Please design the outer toothed disc of a track sprocket for a small tracked robot. A similar disc runs inboard, and three pillars join the two.

The track has 10 mm pitch and must advance 120 mm a turn. Each link has a window 3.6 x 3.6 mm, centred 4.8 mm behind its front pin. The link's inner face lies 1.7 mm inside the pin line.

From the shaft's axis: the hub ends in a spigot of 10 mm diameter, 1.7 mm long, with two flats 8 mm apart that drive the disc. An M6 screw and a 12 mm washer clamp it. The pillars take M3 screws on a 21 mm circle, at 45, 165 and 285 degrees from the direction in which the flats run.

A jammed track pulls 83 N, possibly on one tooth. Floors are dry but gritty, and the teeth rub bare. We need 1,000 a year.

At 10 mm pitch, 120 mm a turn means 12 teeth and a pitch radius of 5 / sin 15° = 19.3 mm. I cut the disc from 2 mm stainless 304 by laser, with teeth, bore and screw holes in one pass. Rubbing would wear a coating off the teeth; stainless needs none.

The 2 mm thickness leaves 0.8 mm each side in the window. The teeth run from a 33.6 mm root circle to 42 mm, so they stand about 4 mm into the link. They narrow from 2.9 to 1.2 mm along arcs of 10 mm radius, to enter and leave freely. They sit 0.2 mm off centre because the window does. With 83 N at the very tip, the root bends at 83 x 4.2 / (2 x 2.9² / 6) = 124 MPa, below the steel's yield of about 205.

The bore copies the spigot with 0.2 mm of play. The disc is 0.3 mm thicker than the spigot is long, so the washer clamps the disc. The pillar holes are 3.2 mm.

CAD program (build123d, mm):

```python
"""Sprocket disc."""

import math
from functools import cache
from build123d import *

SMALL_HOLE = 3.2
PITCH = 10
TOOTH_Y = 4.8
TEETH = 12
ROOT_R, TIP_R = 16.8, 21  # the teeth stand 4 into the links: it takes 9 of slack to ride over them, and a laden turn astern frees 5
TOOTH_ROOT_W, TOOTH_TIP_W = 2.9, 1.2
DISC_T = 2
PILLAR_CIRCLE = 21
HUB_D = 15  # its body stands between the discs, as long as the pillars
HUB_SPIGOT, HUB_FLATS = (10, DISC_T - 0.3), 8  # diameter and length; the flats drive the outer disc
DISC_PLAY = 0.2


def turned(point, degrees, about=(0, 0)):
    c, s = math.cos(math.radians(degrees)), math.sin(math.radians(degrees))
    return about[0] + c * point[0] - s * point[1], about[1] + s * point[0] + c * point[1]


def cut_holes(holes):
    for u, v, d in holes:
        with Locations((u, v)):
            Circle(d / 2, mode=Mode.SUBTRACT)


PILLARS = [turned((0, PILLAR_CIRCLE / 2), 120 * k + 1.5 * 360 / TEETH) for k in range(3)]  # under the track's pins, clear of the guide horns inside its links and of the key that turns the hub's set screws


@cache
def disc_outline():
    """The tooth on +y enters the window of a link that lies level on top."""
    off = TOOTH_Y - PITCH / 2
    with BuildSketch() as tooth:
        with BuildLine():
            Polyline((off - TOOTH_ROOT_W / 2, ROOT_R + 0.4), (off - TOOTH_ROOT_W / 2, ROOT_R - 1), (off + TOOTH_ROOT_W / 2, ROOT_R - 1), (off + TOOTH_ROOT_W / 2, ROOT_R + 0.4))
            RadiusArc((off + TOOTH_ROOT_W / 2, ROOT_R + 0.4), (off + TOOTH_TIP_W / 2, TIP_R), -PITCH)
            Line((off + TOOTH_TIP_W / 2, TIP_R), (off - TOOTH_TIP_W / 2, TIP_R))
            RadiusArc((off - TOOTH_TIP_W / 2, TIP_R), (off - TOOTH_ROOT_W / 2, ROOT_R + 0.4), -PITCH)
        make_face()
    with BuildSketch() as outline:
        Circle(ROOT_R)
        with PolarLocations(0, TEETH):
            add(tooth.sketch)
    return outline.sketch


bore = HUB_SPIGOT[0]
flats = HUB_FLATS

with BuildSketch() as seat:
    Circle((bore + DISC_PLAY) / 2)
    if flats:
        Rectangle(flats + DISC_PLAY, HUB_D, mode=Mode.INTERSECT)
with BuildPart() as disc:
    with BuildSketch():
        add(disc_outline())
        add(seat.sketch, mode=Mode.SUBTRACT)
        cut_holes([(*at, SMALL_HOLE) for at in PILLARS])
    extrude(amount=DISC_T)

result = disc.part
```
